At each corner of a wagon a tab joins two rims of the bin's 1 mm cloth to a 4.2 mm screw in the top of a riser. With that screw as datum and x and y pointing outward from the bin, one rim covers x 10 to 54 and ends at y −52; the other covers y 10 to 54 and ends at x −49. A post rises through this level: depending on the corner, it begins at y 13.5 for all x above −14, or at x 13.5 for all y above −14, where the rims end at y −49 and x −52 instead. One shape must fit every corner. Cargo leaning on a slope pulls each tab with 70 N, and people grab the rim beside it. That makes 80,000 a year, for outdoor use.

The tab has to bend with the bin yet hold a screw, so it is fabric, twice the thickness of 1 mm bin cloth. At 80,000 a year it is stamped out flat with a steel-rule die, hole included.

Two arms, each 36 mm wide, reach 76 mm from the screw and lie on the rims. They lap one by 24 mm and the other by 27 mm, enough for several rows of stitching.

The post decides the rest. The outline is symmetrical about its diagonal and notched on both sides, so whichever way the post stands it clears by 1.5 mm and 2 mm. That lets one piece serve all four corners.

The screw hole is 4.5 mm with a washer over it. The 70 N bears on the hole's edge with 70 / (4.2 × 2) = 8.3 MPa, and tearing there is to be tested. Corners are rounded by 2 to 3 mm so that no point lifts. Rounding does not stop fraying: the die leaves open yarns along every edge and round the hole, so the cloth must have a coating that binds them.

CAD program (build123d, mm):

```python
"""Corner tab."""

import math
from build123d import *

def bends_of(corners):
    """Each corner's point, radius and the unit vectors to its two neighbours."""
    points = [Vector(*c[:2]) for c in corners]
    for k, c in enumerate(corners):
        yield points[k], c[2] if len(c) > 2 else 0, (points[k - 1] - points[k]).normalized(), (points[(k + 1) % len(points)] - points[k]).normalized()


def outline(corners, z=0):
    """The sketch of an outline at height z."""
    edges, ends = [], []
    for p, r, back, on in bends_of(corners):
        half = math.radians(back.get_angle(on)) / 2
        ends.append((p + back * (r / math.tan(half)), p + (back + on).normalized() * (r / math.sin(half) - r), p + on * (r / math.tan(half))))
    for (a, m, b), (c, _, _) in zip(ends, ends[1:] + ends[:1]):
        if (a - b).length > 1e-4:
            edges.append(Edge.make_three_point_arc(a, m, b))
        if (b - c).length > 1e-4:
            edges.append(Edge.make_line(b, c))
    return Pos(0, 0, z) * Face(Wire(edges))


def slab(corners, z0, z1, mode=Mode.ADD, on=Plane.XY):
    extrude(on * outline(corners, z0), amount=z1 - z0, dir=on.z_dir, mode=mode)


def rod(d, start, end):
    way = Vector(end) - Vector(start)
    return Solid.make_cylinder(d / 2, way.length, Plane(start, z_dir=way))


def holes(d, places, z0, z1):
    add([rod(d, (*p, z0), (*p, z1)) for p in places], mode=Mode.SUBTRACT)


TAB_T = 2
TAB_OUTLINE = [(-20, -20, 3), (14, -76, 3), (50, -76, 3), (50, -16, 3), (12, -16, 2), (12, 12, 3), (-16, 12, 2), (-16, 50, 3), (-76, 50, 3), (-76, 14, 3)]

with BuildPart() as tab:
    slab(TAB_OUTLINE, 0, TAB_T)
    holes(4.5, [(0, 0)], 0, TAB_T)

result = tab.part
```
